- Lets water seep from a floor robot's tank into its mop cloth, at less than 1 ml a minute.
- Sits in a soft rubber outlet: a round pocket 9.0 mm across at the top and 8.9 mm at the bottom, 4 mm deep, with a 3 mm hole below.
- The tank's floor is level with a line 2.4 mm above the pocket's bottom, so the outlet's rim stands 1.6 mm above the floor. A slot 3 mm wide runs across the rim, down to the floor's level, and lets the water in from both sides. The last of the water should still reach the wick.
- Water stands up to 10.5 mm above that floor.
- Clean tap water; the wick stays wet for days.
- Two in each robot, so 600,000 a year.

A hole small enough to pass under 1 ml a minute would clog, so the water goes through felt, which has many fine paths. The rate depends on the felt's grade and has to be tested.

The wick is a plain disc, cut from sheet on a steel-rule die. At 600,000 a year that is quick, and the disc has no right or wrong side to mix up.

It is 9.4 mm across. The pocket squeezes it by 0.4 to 0.5 mm, which holds it in place and leaves no gap at the edge for water to run past.

It is 2.5 mm thick, so its top ends 0.1 mm above the tank's floor. Water can soak in almost to the last drop, and the upper part of the pocket stays open.

The part in build123d (millimetres):

```python
"""Wick. It meters the water: under 1 ml a minute."""

import math
from build123d import *

ADD = Mode.ADD
FRONT = Plane.XZ


def discs(d, *centres):
    with BuildSketch() as s:
        with Locations(*(centres or [(0, 0)])):
            Circle(d / 2)
    return s.sketch


def prisms(sketches, start, end, draft=0.0, on=Plane.XY):
    """The sketches drawn out from start to end. They have their size at start; a positive draft thins them toward end."""
    start, end = (-start, -end) if on is FRONT else (start, end)
    way, solids = math.copysign(1, end - start), []
    for sketch in sketches if isinstance(sketches, list) else [sketches]:
        for face in sketch.faces():
            solid = Solid.extrude(face if face.normal_at().Z > 0 else -face, (0, 0, end - start))
            if draft:
                walls = [f for f in solid.faces() if abs(f.normal_at().Z) < 0.5]
                solid = solid.draft(walls, Plane(origin=(0, 0, 0), z_dir=(0, 0, way)), draft)
            solids.append(solid.moved(on.location * Pos(0, 0, start)))
    return solids


def pad(sketches, start, end, draft=0.0, on=Plane.XY, mode=ADD):
    add(prisms(sketches, start, end, draft, on), mode=mode)


with BuildPart() as p:
    pad(discs(9.4), 0, 2.5)

result = p.part
```
